One of two turning shelves in an L-shaped corner cabinet, this part needs at least 0.33 m² of clear area inside its guard wire and must carry 10 kg, even all at one edge, sinking no more than 8 mm. From its axis the walls are 419.5 mm away on two opposite sides and 427 mm on the other two, and the cabinet's front cuts in as a square corner whose faces lie 159.5 and 170 mm off the axis, which the shelf must clear when at rest. It is clamped on a hub 210 mm across with a 31.7 mm spigot and four 4.2 mm screws at 48 mm radius, at 0, 90, 180 and 300° (anticlockwise from above, the front's corner lying between 270 and 360°), and ten guard posts stand 13 mm in from the edge on pegs 14.7 x 9.7 mm; 100,000 a year.

A disc that missed the cabinet's front all the way round would be too small, so the shelf is a 790 mm disc with a quarter cut away. It clears the nearest walls by 24.5 mm. The cut edges lie 80 mm off the axis, which puts their corner at least 113 mm out, beyond the hub's 105 mm radius. About 0.37 m² remains inside the guard.

It is routed from 15 mm MDF and painted. The overhang past the hub is 290 mm. As a strip 300 mm wide it sinks about 3.2 mm under 100 N, whereas 12 mm board would sink 6.3 mm. The pole's play and bending can add about 3 mm, which takes the total to about 6.2 mm, within the 8 mm allowed. With 12 mm board it would be about 9.3 mm, which misses the limit by about 1.3 mm. The designers of the posts and the hub are asked to make the pegs and the spigot each 3 mm longer than 12 mm board needs.

The outer tips are rounded to 45 mm, so they do not catch hands or goods, and the inner corner to 30 mm, which a router can cut and which avoids a sharp notch at the most loaded place. Ten slots of 15 x 10 mm take the posts: six round the rim, two on each cut edge.

The model, in CadQuery:

```python
"""Tray."""

import math

import cadquery as cq

TRAY_R, TRAY_T, NOTCH, TIP_R, THROAT_R = 395, 15, 80, 45, 30
POST_IN, POST_PITCH, POSTS_ON_NOTCH = 13, 46, (130, 295)
POST_SLOT = (15, 10)
TRAY_HOLE = 32
HUB_SCREW_R = 48
HUB_SCREW_HOLE = 4.5
HUB_SCREW_ANGLES = (0, 90, 180, 300)

HUB_HOLES = [
    (HUB_SCREW_R * math.cos(math.radians(angle)), HUB_SCREW_R * math.sin(math.radians(angle)))
    for angle in HUB_SCREW_ANGLES
]

# Disc with the quarter toward +x, -y cut out.
tip = math.sqrt(TRAY_R**2 - NOTCH**2)
diagonal = TRAY_R * math.sqrt(0.5)
tray = (
    cq.Workplane("XY")
    .moveTo(NOTCH, -NOTCH)
    .lineTo(tip, -NOTCH)
    .threePointArc((-diagonal, diagonal), (NOTCH, -tip))
    .close()
    .extrude(TRAY_T)
    .edges("|Z").edges("<X and >Y").fillet(THROAT_R)
    .edges("|Z").edges(">X or <Y").fillet(TIP_R)
)

tray = (
    tray
    .pushPoints([(0, 0)]).circle(TRAY_HOLE / 2).cutBlind(TRAY_T)
    .pushPoints(HUB_HOLES).circle(HUB_SCREW_HOLE / 2).cutBlind(TRAY_T)
)

# Post slots: around the rim, then along both sides of the notch
tray = (
    tray
    .polarArray(TRAY_R - POST_IN, 135 - 2.5 * POST_PITCH, POST_PITCH, 6, fill=False)
    .slot2D(*POST_SLOT, 90)
    .cutBlind(TRAY_T)
    .pushPoints([(x, POST_IN - NOTCH) for x in POSTS_ON_NOTCH])
    .slot2D(*POST_SLOT)
    .cutBlind(TRAY_T)
    .pushPoints([(NOTCH - POST_IN, -x) for x in POSTS_ON_NOTCH])
    .slot2D(*POST_SLOT, 90)
    .cutBlind(TRAY_T)
)

result = tray
```
